Part: plain bearing for the gearbox of a hand-turned drum opener. There are five in each tool, so 15,000 a year.

Datum: the inner wall of the gear pocket. The bearing sits in a 16.00 mm hole through that wall, which is soft structural steel, 5 mm thick on one side and 6.7 mm on the other. In four of the five runs a hardened, ground journal of 11.92 mm, 6 mm long, with a 1.2 mm undercut next to the gear and a 0.4 mm chamfer at its end; through the fifth passes a longer shaft of the same diameter.

The pocket is 11 mm high and the gears are 9 mm wide. They need about 0.4 mm of end float in all, and their faces must not rub on the soft walls. The gears' tooth roots are 21.7 mm across. Radial load is up to 1.3 kN, at slow hand speed, with grease and no seal. The bearing must not be able to work outward through the wall. No shims at assembly.

Slow turning, grit and 1.3 kN on a short journal call for a hard bush. Only 6 - 1.2 - 0.4 = 4.4 mm of the journal bears, so the pressure is 1,300 / (12 x 4.4) = 25 MPa. I turn it from 16MnCr5, case harden it and grind the fits.

A flange on the pocket side does two jobs. It stops the bush from moving outward, and its thickness sets the gears' float: (11 - 9 - 0.4) / 2 = 0.8 mm. At 17.8 mm across it stays inside the tooth roots, so it meets the gear's solid face.

The outside is 16.04 mm, a 0.04 mm press fit. Pressing closes the 12 mm bore by about 0.03 mm, which leaves 0.05 mm of running play. A small undercut beside the flange gives the grinding wheel its run-out. It is 0.3 mm deep with a 0.2 mm corner radius, which ends at 15.84 mm across, inside the edge of the 16 mm hole. So the flange seats flat, and the hole needs only deburring. An undercut 0.2 mm deep with a 0.5 mm radius would run out to 16.64 mm across: the hole's sharp edge would hold the flange 0.12 mm off the wall, and a pair of bushes would leave the gears only 0.17 mm of float. The body is 5.5 mm long, with 0.4 mm chamfers to lead it in.

The part in FreeCAD (millimetres):

```python
"""Bush."""

import math

import FreeCAD as App
import Part
from FreeCAD import Vector

PRESS = 0.04  # bushes in their seats
UNDERCUT, UNDERCUT_R, UNDERCUT_RAMP = (0.3, 1.2), 0.2, 25  # depth and width, where a ground round meets a shoulder; the radius ends inside the hole's edge
JOURNAL_D = 12
BUSH_D, BUSH_L, BUSH_CHAMFER = 16, 5.5, 0.4  # the length is taken from the flange
FLANGE_D, FLANGE_T = 17.8, 0.8  # seats on the pocket's roof or floor, and leaves the gears 0.4 of end float


bore = JOURNAL_D
length = BUSH_L

inner, outer, c = bore / 2, (BUSH_D + PRESS) / 2, BUSH_CHAMFER
depth, width = UNDERCUT
root = outer - depth

start = Vector(inner, 0, c - FLANGE_T)
flange = Part.makePolygon([
    start,
    Vector(inner + c, 0, -FLANGE_T),
    Vector(FLANGE_D / 2, 0, -FLANGE_T),
    Vector(FLANGE_D / 2, 0, 0),
    Vector(root + UNDERCUT_R, 0, 0),
])
# undercut between the flange and the ground round
k = UNDERCUT_R * (1 - math.sqrt(0.5))
undercut = Part.Arc(
    Vector(root + UNDERCUT_R, 0, 0),
    Vector(root + k, 0, k),
    Vector(root, 0, UNDERCUT_R),
).toShape()
sleeve = Part.makePolygon([
    Vector(root, 0, UNDERCUT_R),
    Vector(root, 0, width - depth / math.tan(math.radians(UNDERCUT_RAMP))),
    Vector(outer, 0, width),
    Vector(outer, 0, length - c),
    Vector(outer - c, 0, length),
    Vector(inner + c, 0, length),
    Vector(inner, 0, length - c),
    start,
])

profile = Part.Face(Part.Wire(flange.Edges + [undercut] + sleeve.Edges))
result = profile.revolve(Vector(0, 0, 0), Vector(0, 0, 1), 360)
Part.show(result)
```
